- The turning output of a hollow robot-joint reducer: it carries the robot's next link and the front ends of two crankshafts.
- Datum: output face, z = 0; cranks at 0 and 180 degrees, 48 mm from the axis.
- Link: eight M8 on a 116 mm circle, 6 mm pin on a 99 mm circle.
- Cable tube: recess 66 × 8 mm, 47 mm bore, four M3 on a 55 mm circle.
- Lip seal runs on 140 mm diameter.
- Main bearing inner ring: 127 mm bore, z = 16 to 27.
- Crank bearing cups: 28 mm outside, backs at z = 14.1.
- Two discs orbit by 1 mm between z = 27.4 and 45.6, with raceways of 33 mm round the cranks. A rear flange at z = 45.7 must be tied rigidly to this part, past the discs.
- Momentary loads: 1,323 N m of torque, half of it passing to the rear flange, and a tilting moment of 1,960 N m, shared with a second main bearing on that flange. The two bearings' lines of contact meet the axis 146 mm apart.
- Grease is filled from the output face.
- 5,000 a year.

The tie to the rear flange decides the shape. Four posts stand on the plate in two pairs, between the cranks, each a 42 degree sector from 35 to 61 mm radius. At 48 mm mean radius, 660 N m puts 3.4 kN on each. The tilting moment, over 146 mm, sends 13.4 kN across to the flange's bearing, which is another 3.4 kN on each: up to 6.8 kN sideways where the two add. They are one piece with the plate, so the only joint is at their tops.

C45 is forged with one lump for each pair of posts, then turned and milled. Seats and crank pockets are finished together with the rear flange, since both ends of a crank must line up.

The M8 link threads start at 22.5 degrees, which leaves 5.3 mm between their drillings and the crank pockets. Each post has two M8 threads for the flange; two posts also have a tapered pin hole, on unlike circles.

An M6 grease port runs into each crank pocket, with its plug head sunk below the output face.

CAD program (CadQuery, mm):

```python
"""Carrier."""

from math import cos, hypot, radians, sin, tan
import cadquery as cq

EDGE = 0.5  # lead-in on seats, bores and hole mouths
SMALL_EDGE = 0.3
UNDERCUT_DEPTH = 0.2
DRILL_POINT = 140
PITCH = {3: 0.5, 6: 1.0, 8: 1.25}
TAP_DRILL = {3: 2.5, 6: 5.0, 8: 6.8}
MESH_Z = 36.5  # the plane between the discs
DISC_T = 9
DISC_GAP = 0.1
DISC_ROOM = 2 * DISC_T + 0.4  # between carrier and rear flange, which guide the discs
RIDGE_W = 19
RIDGE_FRONT = MESH_Z - RIDGE_W / 2
MAIN_BORE = 127
MAIN_INNER_W = 11
TAPER_OD = 28
TAPER_W = 12
MAIN_SEAT = MAIN_BORE + 0.02
CUP_HOUSING = TAPER_OD - 0.02
OUTPUT_D, OUTPUT_EDGE = 140, 1
OUTPUT_CIRCLE, OUTPUT_M, OUTPUT_DEPTH = 116, 8, 14
OUTPUT_ANGLES = [22.5 + 45 * k for k in range(8)]
RECESS_D, RECESS_DEPTH, RECESS_FILLET, CARRIER_BORE = 66, 8, 0.4, 47
BORE_LEAD = 1.6  # cone for the O-ring of the host's centre tube
BORE_FLARE = 3  # at the bore's inner end
RELIEF_D = 64
CARRIER_RELIEF = 1
TUBE_CIRCLE, TUBE_ANGLES, TUBE_M, TUBE_DEPTH = 55, range(0, 360, 90), 3, 6
LOCATOR_CIRCLE, LOCATOR_ANGLE, LOCATOR_D, LOCATOR_DEPTH = 99, 315, 6, 12  # H7, for an ISO 2338 pin
MARK_CIRCLE, MARK_ANGLE, MARK_D, MARK_DEPTH = 132, 90, 2.5, 2.5
PORT_M, PORT_BORE, PORT_DEPTH, PORT_EDGE = 6, 11, 7.5, 0.9  # grease ports
SHOULDER_Z = RIDGE_FRONT - MAIN_INNER_W
FLOOR_Z, POST_TOP = MESH_Z - DISC_ROOM / 2, MESH_Z + DISC_ROOM / 2
POST_ANGLES, POST_SPAN, POST_IN, POST_OUT, POST_CORNER = (60, 120, 240, 300), 42, 35, 61, 6
POCKET_RELIEF_D, POCKET_RELIEF = 22, 0.5  # clears cone and cage
FLANGE_REAR = 63.5
SCREW_CIRCLE = 106
SCREW_M = 8
SCREW_DEPTH = 13.5
SCREW_ANGLES = [post + side for post in POST_ANGLES for side in (-10, 10)]
DOWEL_CIRCLES, DOWEL_ANGLES = (82, 86), POST_ANGLES[::2]  # unlike, so that the flange is pinned one way only
DOWEL_D = 6
DOWEL_L = 28
DOWEL_TAPER = 1 / 50
DOWEL_Z, DOWEL_PRESS = FLANGE_REAR - 1 - DOWEL_L, 0.02  # its small end, driven 1 mm home
DOWEL_PILOT, DOWEL_PILOT_END, DOWEL_TAPER_END = 5.8, DOWEL_Z - 5, DOWEL_Z - 3  # a pin at its least size is driven 2.4 further
MODULE, SUN_TEETH, SPUR_TEETH = 1, 57, 39
CRANK_R, CRANK_ANGLES = MODULE * (SUN_TEETH + SPUR_TEETH) / 2, (0, 180)
ECCENTRIC_W = DISC_T + DISC_GAP
FRONT_CHEEK = MESH_Z - ECCENTRIC_W
WASHER_T = 1.3
FRONT_CONE = FRONT_CHEEK - WASHER_T
POCKET_FLOOR = FRONT_CONE - TAPER_W
BORE_GROOVE_W = 1.3
POCKET_UNDERCUT_D = CUP_HOUSING + 2 * UNDERCUT_DEPTH


def polar(radius, angle):
    return radius * cos(radians(angle)), radius * sin(radians(angle))


def on_circle(diameter, angles, z=0):
    return [(*polar(diameter / 2, angle), z) for angle in angles]


def dowel_places(z=0):
    return [(*polar(circle / 2, angle), z) for circle, angle in zip(DOWEL_CIRCLES, DOWEL_ANGLES)]


def dowel_bore(z):
    """Diameter and place of the tapered hole that runs through rear flange and post."""
    return DOWEL_D - DOWEL_PRESS + (z - DOWEL_Z) * DOWEL_TAPER, z


def chamfered(corners):
    """Points (r, z) of a half section whose corners are (diameter, z) or (diameter, z, chamfer)."""
    points = []
    for k, (d, z, *edge) in enumerate(corners):
        if not edge:
            points.append((d / 2, z))
            continue
        for other in (corners[k - 1], corners[(k + 1) % len(corners)]):
            dr, dz = (other[0] - d) / 2, other[1] - z
            points.append((d / 2 + edge[0] * dr / hypot(dr, dz), z + edge[0] * dz / hypot(dr, dz)))
    return points


def turned(corners):
    return cq.Workplane("XZ").polyline(chamfered(corners)).close().revolve(360, (0, 0, 0), (0, 1, 0))


def hole_form(steps):
    """The room of a stepped hole along +z, from its (diameter, z) steps."""
    start, end = ([(0, z)] if d else [] for d, z in (steps[0], steps[-1]))
    return turned([*start, *steps, *end])


def mouth(d, z=0, edge=EDGE):
    return [(d + 2 * edge, z), (d, z + edge)]


def far_mouth(d, z, edge=EDGE):
    return [(d, z - edge), (d + 2 * edge, z)]


def point_length(d):
    return d / 2 / tan(radians(DRILL_POINT / 2))


def pilot_depth(m, depth):
    return depth + 3 * PITCH[m]


def blind_hole(d, depth, edge=EDGE):
    return hole_form([*(mouth(d, 0, edge) if edge else [(d, 0)]), (d, depth), (0, depth + point_length(d))])


def tapped_hole(m, depth):
    pilot, end = TAP_DRILL[m], pilot_depth(m, depth)
    return hole_form([*mouth(m, 0, SMALL_EDGE), (m, depth), (pilot, depth), (pilot, end), (0, end + point_length(pilot))])


relief_z, undercut_end, bore_end = POCKET_FLOOR - POCKET_RELIEF, POCKET_FLOOR + BORE_GROOVE_W, FLOOR_Z - CARRIER_RELIEF
port_and_pocket = hole_form([
    *mouth(PORT_BORE, 0, PORT_EDGE), (PORT_BORE, PORT_DEPTH), (PORT_M, PORT_DEPTH), (PORT_M, relief_z), (POCKET_RELIEF_D, relief_z),
    (POCKET_RELIEF_D, POCKET_FLOOR), (POCKET_UNDERCUT_D, POCKET_FLOOR), (POCKET_UNDERCUT_D, undercut_end), (CUP_HOUSING, undercut_end),
    *far_mouth(CUP_HOUSING, FLOOR_Z),
])
dowel_hole = hole_form([
    (0, DOWEL_PILOT_END - point_length(DOWEL_PILOT)), (DOWEL_PILOT, DOWEL_PILOT_END), (DOWEL_PILOT, DOWEL_TAPER_END),
    dowel_bore(DOWEL_TAPER_END), dowel_bore(POST_TOP),
])
screw_hole = tapped_hole(SCREW_M, SCREW_DEPTH).rotate((0, 0, 0), (1, 0, 0), 180)
holes = [
    (port_and_pocket, on_circle(2 * CRANK_R, CRANK_ANGLES)),
    (dowel_hole, dowel_places()),
    (tapped_hole(OUTPUT_M, OUTPUT_DEPTH), on_circle(OUTPUT_CIRCLE, OUTPUT_ANGLES)),
    (tapped_hole(TUBE_M, TUBE_DEPTH), on_circle(TUBE_CIRCLE, TUBE_ANGLES, RECESS_DEPTH)),
    (blind_hole(LOCATOR_D, LOCATOR_DEPTH), on_circle(LOCATOR_CIRCLE, [LOCATOR_ANGLE])),
    (blind_hole(MARK_D, MARK_DEPTH, 0), on_circle(MARK_CIRCLE, [MARK_ANGLE])),
    (screw_hole, on_circle(SCREW_CIRCLE, SCREW_ANGLES, POST_TOP)),
]

# One post, lying on +x: a sector of a ring with round corners.
post = (
    cq.Workplane("XY", origin=(0, 0, FLOOR_Z))
    .moveTo(*polar(POST_IN, -POST_SPAN / 2))
    .lineTo(*polar(POST_OUT, -POST_SPAN / 2))
    .threePointArc((POST_OUT, 0), polar(POST_OUT, POST_SPAN / 2))
    .lineTo(*polar(POST_IN, POST_SPAN / 2))
    .threePointArc((POST_IN, 0), polar(POST_IN, -POST_SPAN / 2))
    .close()
    .extrude(DISC_ROOM)
    .edges("|Z")
    .fillet(POST_CORNER)
)

carrier = turned([
    (RECESS_D, 0, EDGE), (OUTPUT_D, 0, OUTPUT_EDGE), (OUTPUT_D, SHOULDER_Z, SMALL_EDGE), (MAIN_SEAT, SHOULDER_Z),
    (MAIN_SEAT, FLOOR_Z, EDGE), (RELIEF_D, FLOOR_Z), (RELIEF_D, bore_end), (CARRIER_BORE + 2 * EDGE, bore_end), (CARRIER_BORE, bore_end - BORE_FLARE),
    (CARRIER_BORE, RECESS_DEPTH + BORE_LEAD), (CARRIER_BORE + 2 * EDGE, RECESS_DEPTH), (RECESS_D, RECESS_DEPTH),
])
carrier = (
    carrier.edges("%CIRCLE")
    .filter(lambda e: abs(e.Center().z - RECESS_DEPTH) < 0.01 and abs(e.radius() - RECESS_D / 2) < 0.01)
    .fillet(RECESS_FILLET)
)
for angle in POST_ANGLES:
    carrier = carrier.union(post.rotate((0, 0, 0), (0, 0, 1), angle))
for form, places in holes:
    for place in places:
        carrier = carrier.cut(form.translate(place))

result = carrier
```
